- The rain hood over the batteries of a flying camera dolly, taken off at every battery change.
- Datum: the top of the round deck that it covers, 342 mm across and 4.8 mm thick. Foam 2.5 mm thick lines the deck's edge and should be squeezed to about 1.7 mm.
- Batteries and their fittings stand up to 222 mm above the datum, within 132 mm of the axis.
- Two lugs, on opposite sides, take captive screws with 8 mm sleeves, 21 mm above the datum.
- A safety wire's plate, 30 mm across, is glued inside the top.
- Under each lug a shoulder of the frame, 35 mm wide, passes close to the rim. Its flat lies 10.8 mm below the datum; from there a face, 177.5 mm from the axis, rises to 1.2 mm above the datum. The corner between them is rounded to 4.5 mm.
- Load: wind at 9 m/s, and handling.
- It should be as light as handling allows. Tooling must pay off at 12 a year.

Wind is no load to speak of: 49 Pa on 0.09 m² is about 4 N. So the hood can be a thin shell, and the question is how to make a dozen deep, round ones. ABS vacuum-formed over a plug needs only that one cheap tool.

Forming asks for draft and soft corners. The side narrows from 175 mm radius at the rim to 160 mm over 238 mm of height, and the shoulder is rounded to 26 mm. The top rises another 18 mm to the middle, so water runs off.

The nominal wall is 1.9 mm, which makes about 0.66 kg. At the deck the inside is some 1.7 mm off the metal, which squeezes the foam as asked. The rim hangs below the deck's underside, so drips fall clear of the joint. It can hang no lower or wider: it stays 2 mm above the flats of the frame's shoulders and 2.5 mm inside their faces, but only 1.3 mm off the rounded corner between them. Two 8 mm holes, drilled square to the sloping wall, take the captive screws.

The part in CadQuery (millimetres):

```python
"""Hood; z = 0 is its rim, 8.8 mm below the deck's top. HOOD_RIM_Z and LUG_HOLE_Z count from the dolly's origin, 666.8 mm below the deck's top."""

import math
import cadquery as cq

HOOD_RIM_Z, HOOD_RIM_R, HOOD_TOP_R, HOOD_SIDE, HOOD_HEIGHT, HOOD_ROUND, HOOD_WALL = 658, 175, 160, 238, 256, 26, 1.9
LUG_HOLE_Z = 688
HOOD_SCREW_SHANK = (8, 2.2)  # the sleeve of a captive screw, which is pressed into the hood and drawn tight on the lug

HOOD_LEAN = math.degrees(math.atan((HOOD_RIM_R - HOOD_TOP_R) / HOOD_SIDE))
HOOD_SCREW = cq.Location((0, HOOD_RIM_R - (LUG_HOLE_Z - HOOD_RIM_Z) * (HOOD_RIM_R - HOOD_TOP_R) / HOOD_SIDE, LUG_HOLE_Z), (1, 0, 0), HOOD_LEAN - 90)  # on the hood's outside, square to it
HOOD_HOLES = [cq.Location((0, 0, -HOOD_RIM_Z), (0, 0, 1), turn) * HOOD_SCREW for turn in (0, 180)]


def hood_form(wall, skirt=0):
    """The hood's outside, or with a wall its inside; skirt carries it on below the rim."""
    lean = (HOOD_RIM_R - HOOD_TOP_R) / HOOD_SIDE
    rim = cq.Vector(HOOD_RIM_R - wall + skirt * lean, -skirt)
    shoulder, crown = cq.Vector(HOOD_TOP_R - wall * (1 - lean), HOOD_SIDE - wall * 0.8), cq.Vector(0, HOOD_HEIGHT - wall)

    # the top is a dome, level at the crown
    rise = crown.y - shoulder.y
    dome_r = (shoulder.x**2 + rise**2) / (2 * rise)
    dome_centre = crown - cq.Vector(0, dome_r)

    # the shoulder's round touches the side and the dome
    r = HOOD_ROUND - wall
    up = (shoulder - rim).normalized()
    inward = cq.Vector(-up.y, up.x)
    reach = shoulder + inward * r - dome_centre
    along = reach.dot(up)
    back = along - math.sqrt(along**2 - reach.dot(reach) + (dome_r - r) ** 2)
    side_end = shoulder - up * back
    round_centre = side_end + inward * r
    dome_end = dome_centre + (round_centre - dome_centre).normalized() * dome_r

    return (
        cq.Workplane("XZ")
        .moveTo(0, -skirt)
        .lineTo(rim.x, rim.y)
        .lineTo(side_end.x, side_end.y)
        .tangentArcPoint((dome_end.x, dome_end.y), relative=False)
        .tangentArcPoint((crown.x, crown.y), relative=False)
        .close()
        .revolve(360, (0, 0, 0), (0, 1, 0))
    )


hood = hood_form(0).cut(hood_form(HOOD_WALL, 1))
for hole in HOOD_HOLES:
    hood = hood.cut(cq.Workplane(cq.Plane(hole)).circle(HOOD_SCREW_SHANK[0] / 2).extrude(-2 * HOOD_WALL))

result = hood
```
